- Two cheeks on a hand-turned shaft make the crank that loads a switch's main spring.
- Datum: the shaft's axis, and the frame's face for distances along it.
- Shaft: 29.87 mm across. Crank pin: 12 mm, hardened, at 34 mm radius.
- Along the shaft, a lever ends at 26 mm and a bush begins at 62. Between the cheeks goes the spring rod's eye, 24 mm wide.
- The rod has a 30 mm collar, from 24 to 28 mm from the pin's axis. At both ends of the swing the rod stands square to the crank.
- Rubber buffers normally let the crank run 2.4° further. If one fails, the crank must meet something solid soon after.
- Loads on the pin: 3.2 kN from the lever, whose middle lies at 23 mm; 1.9 kN from the spring.
- Needed: 6,000 a year.

There are 36 mm along the shaft, and the eye takes 24. Two 5 mm cheeks leave 2 mm for running clearances; 6 mm ones would leave none.

I cut them from S355 by laser, because it welds well to the shaft. The pin's seat is reamed through the pair after welding, so distortion can't put the two holes out of line. 

The lever pulls outside the pair, so the rear cheek carries about 1.2 times its load, 3.9 kN. On 12 x 5 mm that is 65 MPa.

The outline tapers from a 33 mm radius round the shaft to 12 mm round the pin. The large end is also the emergency stop. The rod's collar is wider than the gap and reaches into the cheeks' planes. It passes their flank by 1.7 mm at the normal end, with the rod midway between the cheeks. Its eye has 0.8 mm of play there; against one cheek, the collar reaches deeper into that cheek's plane and passes the flank by only 1.4 mm. With the buffer fully pressed, the flank clears the collar by 0.5 mm even when the rod lies against a cheek, and it stops the crank 3.6° to 4.5° past the normal end. With a 34 mm radius it would meet the collar after 1.4° to 2.4°, before the buffer stops giving or just as it does, and ordinary throws could knock the two together.

CAD program (build123d, mm):

```python
"""Crank cheek. Should a buffer fail, its flank meets the spring rod's collar.
The origin is the shaft's axis in the cheek's rear face, which stands 27 mm from the frame's face in one cheek and 56.8 mm in the other."""

import math
from build123d import *

TIGHT = 0.03
LARGE_BUSH = (30, 34, 40)
PIN_D = 12
CRANK_R = 34
CHEEK_T = 5
CHEEK_HUB = 33  # at 34, ordinary throws could knock the flank against the rod's collar
CHEEK_END = 12


def polar(r, angle, about=(0, 0)):
    return about[0] + r * math.cos(math.radians(angle)), about[1] + r * math.sin(math.radians(angle))


def heading(a, b):
    return math.degrees(math.atan2(b[1] - a[1], b[0] - a[0]))


CUT = Mode.SUBTRACT


def circles(points, d, mode=CUT):
    with Locations(*points):
        Circle(d / 2, mode=mode)


def arm(a, ra, b, rb):
    """A lever's outline between two round ends."""
    way, lean = heading(a, b), math.degrees(math.acos((ra - rb) / math.dist(a, b)))
    with BuildLine() as edge:
        ThreePointArc(polar(ra, way + lean, a), polar(ra, way + 180, a), polar(ra, way - lean, a))
        Line(polar(ra, way - lean, a), polar(rb, way - lean, b))
        ThreePointArc(polar(rb, way - lean, b), polar(rb, way, b), polar(rb, way + lean, b))
        Line(polar(rb, way + lean, b), polar(ra, way + lean, a))
    make_face(edge.edges())


with BuildPart() as cheek:
    with BuildSketch():
        arm((0, 0), CHEEK_HUB, (CRANK_R, 0), CHEEK_END)
        circles([(0, 0)], LARGE_BUSH[0])
        circles([(CRANK_R, 0)], PIN_D - TIGHT)
    extrude(amount=CHEEK_T)

result = cheek.part
```
